We need a replaceable ground contact for the tail of a 13.6 kg survey drone that lands on grass.

The datum is the leading edge of the ventral fin's foot, on the centre plane. The foot is flat, 30 mm above the ground, 52 long and at most 7.3 thick, with a streamlined outline; the fin thickens upward. It has pilot holes for 2.9 mm tapping screws at 10 and 26 mm aft, 12 deep, and a 3 mm drain at 4.5 mm aft, which must stay open. The rudder starts 20 mm above the foot. Keep everything less than 95 mm aft of the datum, ahead of the propeller.

The tail rests with 18 N. Allow 30 N sideways at the ground when landing with drift. The part will meet wet turf and grit; 100 a year are needed for new aircraft.

Wear makes this a separate PA12 part, held by two screws. Sintering suits the quantity and lets the upper edges follow the fin.

On turf a narrow fin would dig in. I give the skid a sole 30 mm wide and 78 long, with raised ends so that it slides. Its flat length of 60 mm keeps the standing pressure near 18 / 1,800 = 0.01 MPa.

A 9 mm wide upright joins the sole to the foot. The side load makes 30 N x 30 mm = 0.9 N m there; after the screw bores the section has about 450 mm³, so the stress is 2 MPa. Cheeks reach 7 mm up both sides of the fin, so the screws do not resist tipping alone.

Deep 6.2 mm bores put the screw heads over 24 mm above the ground, away from wear, with 3 mm of material under the foot. A slanting 3 mm passage carries the drain out ahead of the upright. A 14 mm cross hole lightens its rear.

CAD program (CadQuery, mm):

```python
"""Tail skid. Renewable shoe with a broad sole for turf; its cheeks take the fin's foot.
x: across; y: aft from the aircraft's nose; z: up from the ground. The brief's datum lies at (0, 1160, 30)."""

import math
import cadquery as cq

SIDES = (1, -1)
BOND = 0.18
VENTRAL = [(30, 1160, 1212, 7), (42, 1136, 1224, 11), (72, 1104, 1227, 14), (103, 1077, 1228, 17), (128, 1048, 1228, 20),
           (157, 1002, 1228, 23), (176, 958, 1229, 26), (200, 925, 1229, 36)]
FIN_FOOT, SKID_Y, SKID_W, SKID_SCREWS = VENTRAL[0][0], (1148, 1226), 30, [(0, 1170), (0, 1186)]  # the pusher clears the ground by 35
DRAIN_D, DRAIN_Y = 3, 1164.5  # lets rain out of the ventral fin, ahead of the skid's screws


def rod(d, a, b):
    a, b = cq.Vector(*a), cq.Vector(*b)
    return cq.Workplane(cq.Plane(origin=a, normal=b - a)).circle(d / 2).extrude((b - a).Length)


def faired(rows, at):
    """The row at a station, on curves that pass through the rows without overshoot."""
    knots = [r[0] for r in rows]
    rates = [[(v - u) / (t1 - t0) for u, v in zip(a[1:], b[1:])] for a, b, t0, t1 in zip(rows, rows[1:], knots, knots[1:])]
    slopes = [rates[0], *([2 * p * q / (p + q) if p * q > 0 else 0 for p, q in zip(a, b)] for a, b in zip(rates, rates[1:])), rates[-1]]
    k = min(max(sum(knot <= at for knot in knots) - 1, 0), len(rates) - 1)
    h = knots[k + 1] - knots[k]
    t = (at - knots[k]) / h
    return (at, *((1 + 2 * t) * (1 - t) ** 2 * a + t * (1 - t) ** 2 * h * p + t * t * (3 - 2 * t) * b + t * t * (t - 1) * h * q
                  for a, b, p, q in zip(rows[k][1:], rows[k + 1][1:], slopes[k], slopes[k + 1])))


def steps(a, b, count):
    return [a + (b - a) * k / (count - 1) for k in range(count)]


def spline(points):
    return cq.Edge.makeSpline(points, parameters=list(range(len(points))))


def foil_side(row, u, inset):
    """y on a symmetric NACA four-digit section with a 1 mm trailing edge, and the half thickness left there."""
    _, y0, y1, thick = row
    chord = y1 - y0
    half = lambda v: 5 * thick * (0.2969 * v ** 0.5 - 0.126 * v - 0.3516 * v ** 2 + 0.2843 * v ** 3 - 0.1036 * v ** 4) + v / 2
    slope = math.atan2(half(u + 1e-6) - half(u), 1e-6 * chord)
    return y0 + u * chord + inset * math.sin(slope), half(u) - inset * math.cos(slope)


def foil(row, inset):
    """A section across z. It ends where less than its land is left."""
    spread = lambda t: (1 - math.cos(t)) / 2
    land = 1
    room = [t for t in steps(0, math.pi, 800) if foil_side(row, spread(t), inset)[1] > land / 2]
    spots = [foil_side(row, spread(t), inset) for t in steps(room[0], room[-1], 14)]
    upper, lower = ([cq.Vector(side * h, y, row[0]) for y, h in spots] for side in SIDES)
    return cq.Wire.assembleEdges([spline(upper), cq.Edge.makeLine(upper[-1], lower[-1]),
                                  spline(lower[::-1]), cq.Edge.makeLine(lower[0], upper[0])])


def fin_row(rows, z, inset):
    """An inset row allows for the sweep of the leading edge and the flare of the root."""
    (_, y0, y1, thick), below, above = (faired(rows, z + dz) for dz in (0, -1, 1))
    sweep_back, flare = (above[1] - below[1]) / 2, (above[3] - below[3]) / 4
    return z, y0 + inset * (math.hypot(1, sweep_back) - 1), y1, thick - 2 * inset * (math.hypot(1, flare) - 1)


def fin(rows, inset, span):
    return cq.Workplane(obj=cq.Solid.makeLoft([foil(fin_row(rows, z, inset), inset) for z in steps(*span, 15)]))


(toe, heel), (_, front), (_, rear) = SKID_Y, *SKID_SCREWS

cheeks = (
    cq.Workplane("XZ", origin=(0, rear + 14, 0))
    .polyline([(-4.5, FIN_FOOT - 5), (4.5, FIN_FOOT - 5), (7.2, FIN_FOOT + 7), (-7.2, FIN_FOOT + 7)])
    .close()
    .extrude(rear + 14 - (front - 6))
    .cut(fin(VENTRAL, -BOND, (FIN_FOOT, FIN_FOOT + 8)))
)

plan = (
    cq.Workplane("XY", origin=(0, (toe + heel) / 2, 0))
    .rect(SKID_W, heel - toe)
    .extrude(10)
    .edges("|Z")
    .fillet(10)
)
sole = (
    cq.Workplane("YZ")
    .polyline([(toe, 5), (toe + 12, 0), (heel - 6, 0), (heel, 2), (heel, 4.5), (heel - 6, 2.5), (toe + 12, 2.5), (toe, 7.5)])
    .close()
    .extrude(SKID_W / 2, both=True)
    .intersect(plan)
)
web = (
    cq.Workplane("YZ")
    .polyline([(front - 9, 2), (heel - 8, 2), (rear + 14, FIN_FOOT), (front - 6, FIN_FOOT)])
    .close()
    .extrude(4.5, both=True)
)
screws = cq.Workplane("XY").pushPoints(SKID_SCREWS)

skid = (
    sole.union(web)
    .union(cheeks)
    .cut(rod(14, (-6, rear + 13, 12), (6, rear + 13, 12)))
    .cut(screws.circle(3.2 / 2).extrude(FIN_FOOT))
    .cut(screws.circle(6.2 / 2).extrude(FIN_FOOT - 3))
    .cut(rod(DRAIN_D, (0, DRAIN_Y, FIN_FOOT + 1), (0, DRAIN_Y - 5, FIN_FOOT - 14)))
)

result = skid
```
